A robot's wrist has two crossing axes, and this part connects them. Measure x from the yaw axis toward the hand. The pitch axis is at x = 38 and square to the first.

Each axis has a servo with a driven horn at one end and a free idler at the other. Their outer faces are 40 mm apart. Each face is 20 mm across, with four M3 threads on a 14 mm circle for M3 x 6 screws. The forearm's side cheeks stand 22.5 to 27 mm from the middle, reach 18.5 mm above and below it, and end at x = 1. Above and below the cheeks the forearm's shell ends at x = -16. The hand has cheeks too, 25 mm to each side of the middle; between them its heel starts 13 mm past the pitch axis and turns with the hand.

Yaw is ±20° and pitch ±40°. Leads and finger lines run through the middle, up to 18.5 mm from it. Either servo can stall at 4.9 N m. Keep it light, as it hangs far out on the arm. 40 a year.

Both servos want to be gripped from two sides, so the link is a short square tube with two pairs of plates, one pair for each axis. It is open inside over 40 x 40 mm, which lets the leads and lines through.

The yaw plates lie above and below, the pitch plates left and right. All are 3 mm thick, so an M3 x 6 screw gets 3 mm of thread. At stall each horn screw carries 4.9 / 0.007 / 4 = 175 N, or 175 / (3 x 3) = 19 MPa on the edge of its hole, which PETG stands.

The side walls start at x = 13. At 20° of yaw their outer corner is still 4 mm past the axis, clear of the forearm's cheeks. Toward the hand the walls narrow to 22 mm in height and end round, so that the hand can pitch: past the pitch axis they reach at most 11.8 mm from it, and the hand's heel clears them by 1 mm at 40°. At full height they would strike it.

It is a filament print, laid on one yaw plate with 50 % infill. The layers run along the arm, and the upper plate and the narrow ends of the side walls need support.

CAD program (build123d, mm):

```python
"""Wrist link."""

import math
from collections import namedtuple
from build123d import *

X, Y, Z = Vector(1, 0, 0), Vector(0, 1, 0), Vector(0, 0, 1)
CUT, KEEP = Mode.SUBTRACT, Mode.INTERSECT
FAR = 400  # beyond any piece


def site(x, y, z, out=Z, along=None):
    """Where a screw, bearing or servo sits: its own z points along out, its own x along along."""
    return Plane(origin=(x, y, z), x_dir=along, z_dir=out)


def polar(radius, angle):
    return radius * math.cos(math.radians(angle)), radius * math.sin(math.radians(angle))


Screw = namedtuple("Screw", "piece standard d length head_d head_h clear pilot")
HORN_SCREW = Screw("Horn screw", "ISO7380 M3x6", 3, 6, 5.7, 1.65, 3.4, 3.4)
HORN_GRIP = 3
Servo = namedtuple("Servo", "piece nose tail width height horn_d horn_face pcd", defaults=[None] * 3)
ARM_SERVO = Servo("Arm servo", 10.1, 35.1, 24.7, 32, 20, 20, 14)  # 50 kg cm, STS3250 size
WRIST_LINK = 38


def span(half):
    return -half, half


def block(xs, ys, zs, mode=Mode.ADD, on=(Plane.XY,)):
    """A box between two x, two y and two z, on each site."""
    with Locations(*on), Locations(Vector(*(sum(pair) / 2 for pair in (xs, ys, zs)))):
        Box(*(abs(b - a) for a, b in (xs, ys, zs)), mode=mode)


def rod(d, zs, mode=Mode.ADD, on=(Plane.XY,)):
    """A cylinder between two z, on each site."""
    with Locations(*on), Locations((0, 0, sum(zs) / 2)):
        Cylinder(d / 2, abs(zs[1] - zs[0]), mode=mode)


def outline(points, radius=0):
    with BuildSketch(mode=Mode.PRIVATE) as sketch:
        with BuildLine():
            Polyline(*points, close=True)
        make_face()
        if radius:
            fillet(sketch.vertices(), radius)
    return sketch.face()


def slab(points, zs, mode=Mode.ADD, on=Plane.XY, radius=0):
    """An outline with rounded corners, extruded between two heights above a plane."""
    extrude(on.offset(zs[0]) * outline(points, radius), zs[1] - zs[0], dir=on.z_dir, mode=mode)


def within(parent, sites):
    """Sites of a bought unit, in the frame of the piece that carries it."""
    return [Plane(parent.location * s.location) for s in sites]


def horn_sites(servo, at, grip, idler=False):
    """The four screws on a servo's horn, or on its idler."""
    way = -1 if idler else 1
    return within(at, [site(*polar(servo.pcd / 2, 45 + 90 * k), way * (servo.horn_face + grip), Z * way) for k in range(4)])


FLEX_HORN = site(WRIST_LINK, 0, 0, Y, -X)
WRIST_SITES = [[s for idler in (False, True) for s in horn_sites(ARM_SERVO, at, HORN_GRIP, idler)] for at in (Plane.XY, FLEX_HORN)]

inner, outer = ARM_SERVO.horn_face, ARM_SERVO.horn_face + HORN_GRIP
with BuildPart() as link:
    slab([(-12, -12), (-3, -outer), (60, -outer), (60, outer), (-3, outer), (-12, 12)], span(outer), radius=6)
    side = [(-20, outer + 4), (22, outer + 4), (27, 11), (WRIST_LINK + 11, 11)]
    slab(side + [(x, -z) for x, z in reversed(side)], span(FAR), KEEP, Plane.XZ, 9)
    block(span(FAR), span(inner), span(inner), CUT)
    block((-FAR, 13), span(FAR), span(inner), CUT)
    rod(HORN_SCREW.clear, (-HORN_GRIP, 0), CUT, WRIST_SITES[0] + WRIST_SITES[1])

result = link.part
```
